- Ties together the two long rails of the frame that carries a spraying drone's tank and legs, at one end of the frame.
- The rails are aluminium box tubes, 40 mm wide and 25 high. They lie parallel and level, with 196 mm between their inner faces. The joint to them is permanent.
- Datum: the rails' underside, at their end faces. The member should lie within the last 45 mm of the rails.
- The tank's top is 3 mm below the datum. The flying part is 46 mm above it.
- A leg leaves each rail close by, and its foot stands 151 mm further out. When the drone lands full on the two feet of one side, each takes 647 N, which bends the member with 98 N m.
- Outdoors, with fertiliser and spray; the finished frame is coated.
- 10,000 a year.

The load is bending in the vertical plane, greatest at the joint to the loaded rail. Either end can be the loaded one, so a straight tube of constant section suits. I saw it square from 40 x 25 mm box tube with a 2 mm wall, in 6061-T6, and weld it between the rails.

At 196 mm it fills the gap exactly. Being as high as the rails, it meets them with flush tops and bottoms, and its 40 mm width brings its outer side level with their ends. Nothing sticks out toward the tank.

The section modulus is about 1,880 mm³, so 98 N m gives 52 MPa. Welding softens this alloy to about half its strength just where the moment enters, and 52 MPa still leaves a factor of about two there. A flat bar of the same weight and width would be far weaker in bending and in twist. There are no holes, so nothing weakens the tube between its welds.

CAD program (CadQuery, mm):

```python
"""Cross tube. x runs from rail to rail; z = 0 is the rails' underside, and y = 0 lies 20 mm in from their end faces."""

import cadquery as cq

RAIL_X = 118
RAIL_WIDE = 40
RAIL_HIGH = 25
RAIL_WALL = 2
RAIL_ROUND = 2.5
CROSS_HALF = RAIL_X - RAIL_WIDE / 2


def box_tube(half):
    centre = (0, 0, RAIL_HIGH / 2)
    bore = (
        cq.Workplane("XY", origin=centre)
        .box(2 * half, RAIL_WIDE - 2 * RAIL_WALL, RAIL_HIGH - 2 * RAIL_WALL)
        .edges("|X")
        .fillet(RAIL_ROUND - RAIL_WALL)
    )
    return (
        cq.Workplane("XY", origin=centre)
        .box(2 * half, RAIL_WIDE, RAIL_HIGH)
        .edges("|X")
        .fillet(RAIL_ROUND)
        .cut(bore)
    )


result = box_tube(CROSS_HALF)
```
